On a router's gantry, some wheels must be pressed against their rail by moving their axles up to 0.5 mm either way. This part sits on the M5 axle, in the 6.5 mm between an aluminium block and the wheel's bearing, and sets the axle's position. The block has a reamed 7.1 mm hole, 40 mm deep, through which the axle passes with play. The bearing's inner ring is 8.5 mm across; its outer ring starts at 12.6 mm and must turn freely. The wheel's rim turns with it and stands 1 mm proud of the bearing, 5.5 mm from the block. The axle's nut clamps the stack after setting, which is done on the assembled machine. A wheel pushes sideways with up to 50 N. We need 72 a year, for use in wood dust.

A bush with an off-centre bore does this in one piece. Its 7.05 mm spigot turns in the block's hole and is 2.5 mm long. The 5.1 mm bore is 0.5 mm off its axis, so half a turn moves the axle 1 mm in all.

The body is a 10 mm hexagon, so an open spanner sets it in place. The spanner's head may be 5 mm thick at most, as it has to pass between the wheel's rim and the block. I turn it from stainless hexagon bar, which leaves the flats as bought and does not rust. The bore is drilled in a jig that fixes the offset. Steel also suits the thin side of the spigot, where only 0.48 mm of wall is left.

The hexagon's corners reach 6.27 mm from the bearing's axis, almost to the outer ring. A round nose, 8.5 mm across and 1 mm high, therefore meets the inner ring and keeps the corners away. Nose and hexagon together fill the 6.5 mm gap.

The part in build123d (millimetres):

```python
"""Y eccentric."""

from collections import namedtuple
from build123d import *

UP = (0, 0, 1)
DOWN = (0, 0, -1)
RIGHT = (1, 0, 0)
BACK = (0, 1, 0)
STANDING = (Align.CENTER, Align.CENTER, Align.MIN)
PITCH = {2: 0.4, 3: 0.5, 4: 0.7, 5: 0.8, 6: 1, 8: 1.25, 12: 1.75}
Bore = namedtuple("Bore", "at d depth kind way blind sink counter pitch", defaults=("drill", DOWN, False, 0, None, 0))
RAIL_LOW = 530
Series = namedtuple("Series", "cell rows cells mouth vee lip cavity shoulder floor core web")
RAIL = Series(cell=30, rows=1, cells=2, mouth=8.2, vee=12, lip=2.4, cavity=16.5, shoulder=4.9, floor=9, core=6.8, web=1.9)
RAIL_H = RAIL.cell * RAIL.cells
SLOT = RAIL.cell / 2
RAIL_Z = RAIL_LOW + RAIL_H / 2
BEARING_W = 5
SHIM = 1
HUB = BEARING_W + SHIM / 2  # from the middle of a wheel to a bearing's outer face
AXLE_HOLE = 5.1
ECCENTRIC_AF = 10
SPIGOT_D = 7.05
SPIGOT_L = 2.5
THROW = 0.5
ECCENTRIC_NOSE = (8.5, 1)
CARRIAGE_Z = RAIL_LOW + RAIL_H + 7
YOKE_H = 40
Y_SPACER = CARRIAGE_Z - YOKE_H - (RAIL_Z - SLOT) - HUB


def frame(origin, z=UP, x=None):
    """A place with its z and x directions."""
    return Plane(origin=origin, z_dir=z, x_dir=x or (BACK if z[0] else RIGHT)).location


def core_depth(hole):
    """A blind thread's core is drilled three pitches deeper than it is tapped."""
    return hole.depth + (3 * PITCH[hole.d] if hole.kind == "tap" else 0)


def drill(holes):
    """Cuts a list of holes into the part being built."""
    for hole in holes:
        with Locations(frame(hole.at, hole.way)):
            Cylinder(hole.d / 2, hole.depth, align=STANDING, mode=Mode.SUBTRACT)
            if hole.blind:
                core = (hole.d - (PITCH[hole.d] if hole.kind == "tap" else 0)) / 2
                Cylinder(core, core_depth(hole), align=STANDING, mode=Mode.SUBTRACT)
                with Locations((0, 0, core_depth(hole))):
                    Cone(core, 0, 0.6 * core, align=STANDING, mode=Mode.SUBTRACT)
            if hole.sink:
                Cone(hole.sink / 2, hole.d / 2, (hole.sink - hole.d) / 2, align=STANDING, mode=Mode.SUBTRACT)
            if hole.counter:
                Cylinder(hole.counter[0] / 2, hole.counter[1], align=STANDING, mode=Mode.SUBTRACT)


LEAD_IN = 0.3


def eccentric_bore(length):
    return [Bore((THROW, 0, length + SPIGOT_L), AXLE_HOLE, length + SPIGOT_L)]


length = Y_SPACER

with BuildPart() as part:
    with BuildSketch(Plane.XY.offset(ECCENTRIC_NOSE[1])):
        RegularPolygon(ECCENTRIC_AF / 2, 6, major_radius=False)
    extrude(amount=length - ECCENTRIC_NOSE[1])
    Cylinder(ECCENTRIC_NOSE[0] / 2, length, align=STANDING)  # bears on the inner ring only
    Cylinder(SPIGOT_D / 2, length + SPIGOT_L, align=STANDING)
    chamfer(part.edges().sort_by(Axis.Z)[-1], LEAD_IN / 2)
    drill(eccentric_bore(length))

result = part.part
```
